Please design the housing for the end bearings of two shafts in a chaff cutter. It bolts to the outside of a 3.04 mm steel side plate.

Datum: the shaft axis and the plate's outer face.
- Plate: 54.15 mm hole on the axis; two M8 studs, 45 mm either side, standing 19 mm out.
- Bearing: sealed, 47 mm outside, 12 mm wide, inner ring 32 mm across. Its inner side is level with the plate's outer face. It is already on the shaft, so the housing slides over it.
- Shaft: 25 mm, continuing outward; 0.4 mm end float wanted here.
- Gears turn from 19 mm outward. On one shaft, a round boss of 30 mm radius sits 73 mm from the axis, 43° off the stud line.

A choked feed gives 4 kN radially for an instant. Dust and damp. 8,000 a year.

The bearing seat must be true to the plate's hole, so the holder centres itself by a spigot and leaves the studs only to clamp. The spigot is 54 mm across and 2.5 mm long, and stays inside the plate's thickness. At 4 kN it presses on the hole with 4,000 / (54 × 2.5) = 30 MPa.

The seat is 47.01 mm, a sliding fit, and reaches 12.4 mm outward from the plate face: the bearing plus 0.4 mm float. A 3.1 mm lip with a 38 mm bore holds the outer ring and clears the inner one.

At 8,000 a year I sand-cast it in iron, with 2° draft on the flange. Face, spigot and seat are turned in one holding, which keeps them concentric and square. The flange is 7 mm thick with two 11 mm radius ears, drilled 9 mm. Its round body, 33 mm in radius, clears the neighbouring boss. Total height is 15.5 mm, under the gears.

The model, in OpenSCAD:

```openscad
// Bearing holder.

$fn = 96;

M8_HOLE = 9;
BEARING_D = 47;
BEARING_W = 12;
SHAFT_HOLE = 38;
FLOAT = 0.4;
BEARING_SEAT = BEARING_D + 0.01;  // H7: the outer rings slide, and each shaft has end float
HOLDER_EARS = 45;
HOLDER_FLANGE = 7;
HOLDER_H = 15.5;
SPIGOT_D = 54;
SPIGOT_L = 2.5;

eps = 0.01;

module flange() {
    inset = HOLDER_FLANGE * tan(2);  // draft
    hull() {
        cylinder(h = HOLDER_FLANGE, r1 = 33, r2 = 33 - inset);
        for (x = [-HOLDER_EARS, HOLDER_EARS])
            translate([x, 0, 0])
                cylinder(h = HOLDER_FLANGE, r1 = 11, r2 = 11 - inset);
    }
}

module boss() {
    rotate_extrude()
        intersection() {
            square(HOLDER_EARS);
            // the foot of the boss
            offset(r = -2.5) offset(delta = 2.5) {
                translate([-32, 1]) square([64, HOLDER_FLANGE - 1]);
                // the rounded top edge
                offset(r = 2) offset(delta = -2)
                    polygon([
                        [-29, 1], [29, 1], [29, HOLDER_FLANGE], [28.7, HOLDER_H],
                        [-28.7, HOLDER_H], [-29, HOLDER_FLANGE]
                    ]);
            }
        }
}

module make_holder_casting() {
    flange();
    boss();
}

module spigot() {
    translate([0, 0, -SPIGOT_L])
        cylinder(h = SPIGOT_L + eps, d = SPIGOT_D);
}

difference() {
    union() {
        make_holder_casting();
        spigot();
    }

    // bearing seat, open at the spigot
    translate([0, 0, -SPIGOT_L - eps])
        cylinder(h = SPIGOT_L + BEARING_W + FLOAT + eps, d = BEARING_SEAT);

    // shaft hole
    translate([0, 0, -SPIGOT_L - eps])
        cylinder(h = SPIGOT_L + HOLDER_H + 2 * eps, d = SHAFT_HOLE);

    // screw holes in the ears
    for (x = [-HOLDER_EARS, HOLDER_EARS])
        translate([x, 0, -eps])
            cylinder(h = HOLDER_FLANGE + 2 * eps, d = M8_HOLE);
}
```
